Three servo motors at the back of a robot's forearm drive three shafts, one inside the other. This plate carries them. Datum: the shafts' common axis; y upward, z sideways.

- Motors behind it at y 0 and ±125: flange 110 square, spigot 95, four M8 on a 130 circle. The middle one drives the inner shaft directly, so it must sit truly on the axis.
- Forearm's end face in front: M8 threads at (±80, ±89) and (0, ±90); 6 mm dowels at (40, 90) and (-40, -90).
- Two belt tension rollers in front, M10 studs at (±62.5, 41).
- A valve box in front, above the forearm, centred at y 279, with M8 screws at z ±160. Motor cables must get from it to the back.
- Motors weigh 28 kg together, centred 110 behind the plate.
- Three a year.

The plate positions things more than it carries them: 28 kg at 110 mm is only 30 N m. What counts is thread depth, flatness and low weight on a moving arm. I choose 20 mm plate in 6061, about 8.3 kg where steel would be 24, cut by laser and then drilled, bored and reamed.

Twenty millimetres gives full threads for the M8 motor screws and the M10 roller studs, so no nuts are needed between motors and forearm.

The outline is narrow at the bottom, following the forearm, and widens to 385 at the top for the valve box's screws at ±160. A 50 mm hole behind the box passes the motor cables.

The outer two spigot holes have 0.5 mm of play. The plate is set true with the shafts, screwed down, and the two dowel holes are then reamed through plate and forearm together, so it returns to the same place after service.

The dowels place only the plate, though. With the same play in its own hole, the middle motor could sit up to 0.25 mm off the axis each time it is changed. So that hole is 95 H7, cut small by the laser and then bored; the outer two drive by belts and keep their play.

CAD program (FreeCAD, mm):

```python
"""Motor plate. It lies flat with its motors' face on z = 0. x points down, and the shafts' axis is at x = 55, y = 0: the brief's y is 55 - x, and its z is y here."""

import math
import FreeCAD as App
import Part
from FreeCAD import Vector

FREE = {3: 3.4, 4: 4.5, 5: 5.5, 6: 6.6, 8: 9, 10: 11, 12: 13.5, 16: 17.5, 20: 22}  # clearance holes


def grid(xs, ys):
    return [(x, y) for x in xs for y in ys]


def both(size, middle=0):
    return (middle - size, middle + size)


def ring(circle, count, first=45, middle=(0, 0)):
    """Points on a bolt circle."""
    turns = [math.radians(first + 360 * k / count) for k in range(count)]
    return [(middle[0] + circle / 2 * math.cos(t), middle[1] + circle / 2 * math.sin(t)) for t in turns]


FORE_DROP = 55
WRIST_MOTOR = dict(side=110, long=220, gear=0, circle=130, screw=8, spigot=95, shaft=24, out=83)
MOTOR_PLATE_T, WRIST_MOTOR_STEP = 20, 125
MOTOR_PLATE_BOLTS = grid((-25, 135), both(89)) + grid([FORE_DROP], both(90))
MOTOR_PLATE_DOWELS = [(FORE_DROP - 40, 90), (FORE_DROP + 40, -90)]
VALVE_BOX, VALVE_BOX_Y = (150, 290, 150), -224
VALVE_BOX_BOLTS = grid([VALVE_BOX_Y], both(VALVE_BOX[1] / 2 + 15))
FORE_IDLER_OFF = 41


def plate(points, thickness, radius):
    corners = [Vector(x, y, 0) for x, y in points]
    solid = Part.Face(Part.makePolygon(corners + corners[:1])).extrude(Vector(0, 0, thickness))
    uprights = [e for e in solid.Edges if e.BoundBox.ZLength > thickness / 2]
    return solid.makeFillet(radius, uprights)


def through(points, d):
    """Holes through a piece that lies flat."""
    return [Part.makeCylinder(d / 2, MOTOR_PLATE_T + 2, Vector(x, y, -1)) for x, y in points]


def motor_bolts(motor, middle=(0, 0)):
    return ring(motor["circle"], 4, 45, middle)


p = plate([(-305, -190), (-305, 195), (-60, 180), (245, 104), (245, -104), (-60, -180)], MOTOR_PLATE_T, 20)
holes = []
for y in (FORE_DROP, *both(WRIST_MOTOR_STEP, FORE_DROP)):
    holes += through([(y, 0)], WRIST_MOTOR["spigot"] + (0 if y == FORE_DROP else 0.5))  # the middle one is bored H7, to hold its motor on the axis
    holes += through(motor_bolts(WRIST_MOTOR, (y, 0)), WRIST_MOTOR["screw"])
holes += through(MOTOR_PLATE_BOLTS, FREE[8])
holes += through(MOTOR_PLATE_DOWELS, 6)
holes += through(grid(both(WRIST_MOTOR_STEP / 2, FORE_DROP), [FORE_IDLER_OFF]), 10)
holes += through(VALVE_BOX_BOLTS, 8)
holes += through([(VALVE_BOX_Y, 0)], 50)  # the motors' cables come through here

result = p.cut(holes)
Part.show(result)
```
